Design the rod that keeps the tool of an air cylinder in line; each cylinder has a pair. Measure from the rod's front end, z = 0.
- Front end: sits 1.5 mm deep in a 12.2 mm pocket of the tool plate. An M6 screw enters it by 12.6 mm and is tightened to 5 N m, so the rod must be held from turning.
- Two ball bushings for a 12 mm shaft cover z 51.1–111.1 with the slide out, and z 11.1–71.1 with it in.
- With the slide in, the body's front face is at z 8.5, and nothing may reach past z 121.
- Side load: 50 N, acting 7.5 mm ahead of z = 0.
- Greased, indoors. 6,000 a year.

Balls need a hard, ground track, and that is sold by the metre: linear shaft to 12 g6, hardened and chromed. I saw and face it to 115 mm, which passes the far bushing by 3.9 mm with the slide out and stays inside the limit at z 121.

The worst bending is at the middle of the front bushing, z 66.1: 50 × 73.6 = 3,680 N mm, or about 22 MPa on a solid 12 mm section.

Only the skin is hard, so the core can be tapped: M6, 15 deep in an 18 mm hole, which clears the screw's 12.6 mm. Two flats, 11 mm across, run from the end to z 8. A thin spanner reaches them behind the plate, and they stop 3.1 mm short of the bushing. Both ends have a 0.5 mm chamfer; the rear one leads the rod past the balls.

The part in build123d (millimetres):

```python
"""Guide rod. Along +Z from the end that sits in the plate. Its flats hold it while its screw is turned."""

from build123d import *

EDGE = 0.5
M6 = 6
M6_CORE = 5
M6_MOUTH = 6.8
GUIDE_D = 12
GUIDE_L = 115
GUIDE_BAR_D = 11.99
ROD_THREAD = 15
ROD_DRILLED = 18
GUIDE_FLATS, GUIDE_FLATS_L = 11, 8  # for a spanner; they stop short of the bushings
ON_BASE = (Align.CENTER, Align.CENTER, Align.MIN)

with BuildPart() as rod:
    Cylinder(GUIDE_BAR_D / 2, GUIDE_L, align=ON_BASE)
    chamfer(rod.edges().filter_by(GeomType.CIRCLE), EDGE)
    with Locations(Plane.YX):
        Hole(M6_CORE / 2, ROD_DRILLED)
        CounterSinkHole(M6 / 2, M6_MOUTH / 2, ROD_THREAD, 90)
    with GridLocations(GUIDE_FLATS + GUIDE_D, 0, 2, 1):
        Box(GUIDE_D, GUIDE_D, GUIDE_FLATS_L, align=ON_BASE, mode=Mode.SUBTRACT)

result = rod.part
```
